Four small drives move a robot's two ankles through push rods. Each drive needs a lever on its output.

Measured from the drive's axis and output face:
- The output flange is 41.9 mm across, with six M5 screws on a 25 mm circle and a 3 mm dowel at 14 mm radius, in line with the lever. That line runs midway between two screws. The lever may overlap the flange by 1 mm.
- The rod end's ball has an 8 mm bore and is 20 mm wide between its faces. Its centre lies 50 mm from the axis and 19 mm out from the output face. An M8 × 30 screw clamps it from outside.
- The rod's eye, 25 mm across, tilts and swings beside the lever. From 18 to 22 mm from the ball's centre the rod carries a lock nut, 15 mm over its corners, and then a 14 mm sleeve. The rods lean toward the lever, the inner ones by 7 degrees.

Peak torque is 90 N m. Near the ends of the ±50 degree travel the rod carries about 3 kN. The lever works in the open beside the shin, in spray and grit. 200 are needed a year.

A ball centre 19 mm out, less half the ball's 20 mm width, puts the lever's outer face at 9 mm. With the 1 mm that reaches over the flange, the plate is 10 mm thick. The M8 screw has 10 mm left after the ball, so it fills the thread.

The outline is a taper from a 23.5 mm radius at the hub to 9 mm at the tip, which follows the bending moment. The rod pulls 15 mm off the plate's middle, and near the end of travel 2.4 kN of its force runs along the lever. Just inside the M8 screw the plate is about 22 mm wide: 2,400 × 15 / 363 mm³ = 99 MPa, or about 110 with the direct pull. The 1.8 kN across the lever also twists the plate: 1,800 × 15 / 550 mm³ = 49 MPa of shear. Together that is about 140 MPa, which 7075-T6 bears easily.

Milled 7075-T6 gives a strong thread at the tip without an insert, and black anodising protects it from road spray. The shape is symmetrical about its long axis, so one piece serves all four places.

The M5 heads sit in 4.5 mm counterbores, nearly level with the face. A shallow recess centres the crank on the flange, and the dowel sets its angle.

The two long edges of the outer face have a 3 mm chamfer, from 10 mm inside the ball's centre to the hub, so that the lever clears the inner rods. With square edges and the lever 50 degrees up, the room beside the lock nut would fall to 10 − 22 × 0.12 = 7.4 mm where the nut's corners need 7.5, and the sleeve would pass with 0.2 mm. The chamfer's edge lies 8.0 mm from the rod's axis, half a millimetre clear of the nut's corners, or 7.9 mm when full roll adds to the rod's lean. The ball keeps its whole seat, and the plate is 25 mm wide where the chamfer starts, so the stress above stands. Full roll on top of full pitch would swing a lever on to about 64 degrees, where the sleeve still strikes it, so the control's programmer is asked to stop every lever at 50, whatever pitch and roll ask together.

The part in FreeCAD (millimetres):

```python
"""Ankle crank."""

import math

import FreeCAD as App
import Part
from FreeCAD import Vector


def polar(diameter, angle):
    return diameter / 2 * math.cos(math.radians(angle)), diameter / 2 * math.sin(math.radians(angle))


def around(count, first=0):
    return [first + 360 * k / count for k in range(count)]


CLEARANCE, HEAD = 5.5, 8.5  # of the M5 link screws
LIP = 1  # a link reaches so far over the output flange
SEAL_BORE, LEAD_IN = 42, 0.3
OUTPUT_COUNT, OUTPUT_CIRCLE = 6, 25
DOWEL_D, DOWEL_CIRCLE = 3, 28
CENTRE = 10  # hole through the link

ANKLE_CRANK, ANKLE_CRANK_T = 50, 9
GRIP = 4.5  # what the link screws pass under their heads
CRANK_SCREW_D = 8
HUB_R, TIP_R = 23.5, 9
EDGE_CHAMFER, EDGE_START = 3, 13  # lets the inner rods' nuts and sleeves pass; it starts so far from the ball, along the edge
EDGE_ANGLE = math.degrees(math.acos((HUB_R - TIP_R) / ANKLE_CRANK))  # between the lever's line and the way a long edge looks


def bore(x, y, d):
    """A cutter right through the crank."""
    return Part.makeCylinder(d / 2, ANKLE_CRANK_T + LIP, Vector(x, y, -LIP))


# Lever
hub_x, hub_y = polar(2 * HUB_R, EDGE_ANGLE)
tip_x, tip_y = polar(2 * TIP_R, EDGE_ANGLE)
hub_left, hub_right = Vector(hub_x, hub_y, -LIP), Vector(hub_x, -hub_y, -LIP)
tip_left, tip_right = Vector(ANKLE_CRANK + tip_x, tip_y, -LIP), Vector(ANKLE_CRANK + tip_x, -tip_y, -LIP)
outline = Part.Wire([
    Part.Arc(hub_left, Vector(-HUB_R, 0, -LIP), hub_right).toShape(),
    Part.LineSegment(hub_right, tip_right).toShape(),
    Part.Arc(tip_right, Vector(ANKLE_CRANK + TIP_R, 0, -LIP), tip_left).toShape(),
    Part.LineSegment(tip_left, hub_left).toShape(),
])
crank = Part.Face(outline).extrude(Vector(0, 0, ANKLE_CRANK_T + LIP))

for way in (1, -1):  # each chamfer runs out on the hub
    out = Vector(*polar(2, way * EDGE_ANGLE), 0)
    along = Vector(*polar(2, way * (EDGE_ANGLE + 90)), 0)
    start = Vector(ANKLE_CRANK, 0, ANKLE_CRANK_T) + along * EDGE_START
    section = [(TIP_R - EDGE_CHAMFER, 0), (TIP_R + 1, -EDGE_CHAMFER - 1), (TIP_R + 1, EDGE_CHAMFER + 1)]
    points = [start + out * u + Vector(0, 0, v) for u, v in section]
    triangle = Part.Face(Part.makePolygon(points + points[:1]))
    crank = crank.cut(triangle.extrude(along * ANKLE_CRANK))

# Output seat
crank = crank.cut(Part.makeCone(SEAL_BORE / 2 + LEAD_IN, SEAL_BORE / 2, LEAD_IN, Vector(0, 0, -LIP)))
crank = crank.cut(Part.makeCylinder(SEAL_BORE / 2, LIP - LEAD_IN, Vector(0, 0, -LIP + LEAD_IN)))
crank = crank.cut(bore(0, 0, CENTRE))
crank = crank.cut(bore(DOWEL_CIRCLE / 2, 0, DOWEL_D))

# Counterbored holes of the link screws
for angle in around(OUTPUT_COUNT, 180 / OUTPUT_COUNT):
    x, y = polar(OUTPUT_CIRCLE, angle)
    crank = crank.cut(bore(x, y, CLEARANCE))
    crank = crank.cut(Part.makeCylinder((HEAD + 1) / 2, ANKLE_CRANK_T - GRIP, Vector(x, y, GRIP)))

# Tapped hole of the ball's screw
crank = crank.cut(bore(ANKLE_CRANK, 0, CRANK_SCREW_D))

result = crank.removeSplitter()
Part.show(result)
```
